The aileron servo in the left wing should come out with its cover, so the cover has to carry it. Datum: the servo's axis, at the middle of its arm.

The opening in the lower skin runs from 50 mm inboard to 17 outboard and from 20 ahead to 40 aft, plus 0.3 all round, with R5.3 corners. The 0.8 mm skin's inside is 13.7 below the axis at the front edge and 10.1 at the rear. A frame inside gives a seat 1.2 mm above the skin's inside and takes four 2.9 mm screws, at 45.5 inboard and 12.5 outboard, each 13 ahead and 33 aft. The frame is open from 41.5 inboard to 8.5 outboard and from 16 ahead to 36 aft.

The servo's ears face inboard, 14 mm from the arm's middle, with holes 11.2 ahead and 30.7 aft at the axis's height, for 2.9 × 9.5 screws. Its case lies 6 to 38 mm inboard of the arm's middle, runs from 8 ahead to 27.5 aft and reaches 7.5 below the axis. The arm is 3 thick, about 10 wide and 26 long; it points down through the cover and swings 20 degrees each way. The rod's ball sits on its outboard side, 4.5 mm from the arm's middle. Stall torque is 2 N m. Outdoors. 100 a year.

At stall the rod pulls with 2 / 0.026 = 77 N, and all of it reaches the cover through the servo's two ears. Each ear is screwed to a post that stands on the cover, 6 × 8 mm in section. At its root a post sees 38 N × 11 mm / 48 mm³, about 9 MPa, and the rod's offset from the ears, 14 + 4.5 = 18.5 mm, loads the posts along the span with 77 × 18.5 / 41.9 = 34 N each, one outboard and one inboard, which adds about 6. The rod pulls 26 mm below the ears, so one post is also pushed down and the other pulled up, with 2 N m / 41.9 mm = 48 N; acting 4 mm off the post's middle, that adds about 4. PA12 bears these 19 MPa in the posts. The servo's screws run along the span into the posts' 8 mm depth.

The plate under the posts is 3.5 mm thick. The front post's load acts 12 mm above the plate's middle and brings 38 × 12 = 460 N mm into it along the chord and 34 × 12 + 48 × 4 = 600 along the span, together 760, on a foot of about 4 mm radius. That would bend a 2 mm plate with about 760 / (4 × 2²) = 48 MPa, and printed PA12 breaks at about 45; at 3.5 mm it is about 760 / (4 × 3.5²) = 16 MPa. The extra 1.5 mm lies on the inside, from 40 inboard to 7 outboard and from 15 ahead to 35 aft, with the slot kept open. It passes through the frame with at least 1 mm to spare all round and stays 0.8 mm clear of the servo's case.

Round this thick part the plate is 2 mm thick: 0.8 to lie flush with the skin and 1.2 to rest on the frame. It follows the wing's curve, and with the posts grown on it is a natural piece for powder printing. It is 0.3 mm smaller than the opening all round.

A 6 × 27 mm slot lets the arm through. Where the arm crosses the cover, about 13 mm from its axis, 20 degrees of swing and half its width need about 10 mm to each side; the slot gives 13.5. The four cover screws sit in shallow recesses.

CAD program (build123d, mm):

```python
"""Left wing servo cover."""

from build123d import *

BOND = 0.18  # glue line between two half shells
GLUE = 0.15  # glue line between a skin and what lies in it
PILOT = 2.3
PANEL, ROOT_CHORD, TIP_CHORD = 1290, 330, 180
HINGE_Y, HINGE_Z, HINGE_SHARE = 148, 4, 0.75  # the aileron's hinge line runs straight along the span
UPPER, UPPER_CREST, LOWER, LOWER_CREST = 0.084, 0.33, 0.04, 0.25  # aerofoil, in shares of the chord
SKIN = 0.8  # of wing, tail and control surfaces
SPAR_Y = 45
SPAR_D = 25
AILERON = (460, 1160)
WING_RIBS = (640, 820)
CORE_START = 34
AILERON_SERVO = 560
PLUG_DEPTH = 9  # of end fittings in a skin
ARM_T = 3
ROD = 75
SERVO_EARS = (-11.2, 30.7)
SERVO_EAR_X = 12
BAY_X = (-50, 17)
BAY_Y = (-20, 40)
BAY_SCREWS = ((-45.5, 12.5), (-13, 33))
LOW = (Align.CENTER, Align.CENTER, Align.MIN)
HIGH = (Align.CENTER, Align.CENTER, Align.MAX)


def wing_row(x):
    chord = ROOT_CHORD + (TIP_CHORD - ROOT_CHORD) * x / PANEL
    lead = HINGE_Y - HINGE_SHARE * chord
    return x, lead, lead + chord, UPPER * chord, lead + UPPER_CREST * chord, LOWER * chord, lead + LOWER_CREST * chord


def rise(row, y, side):
    """How far the skin's inside stands off the chord plane, above (side 1) or below (side -1)."""
    height, crest = row[3:5] if side > 0 else row[5:7]
    v, c = ((q - row[1]) / (row[2] - row[1]) for q in (y, crest))
    return BOND / 2 + (height * (v / c) ** 0.5 * ((1 - v) / (1 - c)) ** (0.5 * (1 - c) / c) if 0 < v < 1 else 0)


def normal(rows, x, y, side):
    slope = lambda dx, dy: (rise(rows(x + dx), y + dy, side) - rise(rows(x - dx), y - dy, side)) / 0.1
    return Vector(-slope(0.05, 0), -slope(0, 0.05), side).normalized()


def level(rows, x, y, side, off=-GLUE):
    """z of the surface that lies off outside the skin's inside."""
    return side * (rise(rows(x), y, side) + off / abs(normal(rows, x, y, side).Z))


def curve(points):
    return Edge.make_spline([Vector(p) for p in points], parameters=list(range(len(points))))


def loop(*runs):
    """A closed outline: a curve through each run of points, and straight lines from run to run."""
    edges = []
    for run, following in zip(runs, [*runs[1:], runs[0]]):
        edges += [curve(run)] if len(run) > 2 else [Edge.make_line(*run)] if len(run) == 2 else []
        edges.append(Edge.make_line(run[-1], following[0]))
    return Wire(edges)


def patch(surface, xs, ys, z):
    """The room between a surface z(x, y) and the level z, over a rectangle."""
    spread = lambda ends, count=8: [ends[0] + (ends[1] - ends[0]) * k / count for k in range(count + 1)]
    return Solid.make_loft([loop([(x, y, surface(x, y)) for y in spread(ys)], [(x, ys[1], z), (x, ys[0], z)]) for x in spread(xs, 24 if xs[1] - xs[0] > 100 else 8)])


WING = dict(rows=wing_row, ends=(0, PANEL), surface=AILERON, hinge=(HINGE_Y, HINGE_Z), lugs=WING_RIBS[1:], servo=AILERON_SERVO, wire_end=PANEL + 4,
            spar=(SPAR_Y, SPAR_D), core=(CORE_START, PANEL - PLUG_DEPTH - 1))


def servo_at(panel):
    """The middle of the servo's arm, on its axis."""
    return Vector(panel["servo"], panel["hinge"][0] - ROD, panel["hinge"][1])


COVER_IN = 1.2  # how far the cover stands inside the skin
PAD, PAD_IN = (47, 50), 2.7  # under the posts it stands further in, 3.5 thick in all: 2 would break at the servo's stall
BAY_HOLES = [(x, y) for x in BAY_SCREWS[0] for y in BAY_SCREWS[1]]


def underside(panel, off):
    at = servo_at(panel)
    return lambda x, y: level(panel["rows"], at.X + x, at.Y + y, -1, off) - at.Z


def bay_layer(panel, outer, inner, grow):
    """The layer between two offsets of the lower skin, over the bay's opening grown by grow."""
    size = [ends[1] - ends[0] + 2 * grow for ends in (BAY_X, BAY_Y)]
    wide = [(ends[0] - 12, ends[1] + 12) for ends in (BAY_X, BAY_Y)]
    with BuildPart() as layer:
        with BuildSketch():
            with Locations((sum(BAY_X) / 2, sum(BAY_Y) / 2)):
                RectangleRounded(*size, 5 + grow)
        extrude(amount=-20)
        add(patch(underside(panel, outer), *wide, -30), mode=Mode.SUBTRACT)
        add(patch(underside(panel, inner), *wide, 10), mode=Mode.SUBTRACT)
    return layer.part


def bay_screw(panel, x, y):
    """Where the head of a cover screw seats."""
    return Vector(x, y, underside(panel, SKIN - 0.4)(x, y))


def servo_cover(panel):
    """Flush in the lower skin; the servo is screwed to its two posts."""
    with BuildPart() as pad:
        add(bay_layer(panel, 0, -PAD_IN, 0))
        with BuildSketch():
            with Locations((sum(BAY_X) / 2, sum(BAY_Y) / 2)):
                RectangleRounded(*PAD, 2)  # passes through the frame
        extrude(amount=-20, mode=Mode.INTERSECT)
    with BuildPart() as cover:
        add(bay_layer(panel, SKIN, -COVER_IN, 0))
        add(pad.part)
        for y in SERVO_EARS:
            foot = underside(panel, 0)(-SERVO_EAR_X, y)
            with Locations((-SERVO_EAR_X - 6, y, foot)):
                Box(8, 6, 4 - foot, align=LOW)
            with Locations(Location((-SERVO_EAR_X, y, 0), (0, 90, 0))):
                Cylinder(PILOT / 2, 24, mode=Mode.SUBTRACT)
        with BuildSketch():
            RectangleRounded(ARM_T + 3, 27, 2.5)
        extrude(amount=-20, mode=Mode.SUBTRACT)
        with Locations([bay_screw(panel, *at) for at in BAY_HOLES]):
            Cylinder(1.6, 8, mode=Mode.SUBTRACT)
            Cylinder(3, 3, align=HIGH, mode=Mode.SUBTRACT)
    return cover.part


part = servo_cover(WING)

with BuildPart() as other:
    add(part)
    mirror(about=Plane.YZ, mode=Mode.REPLACE)

result = other.part
```
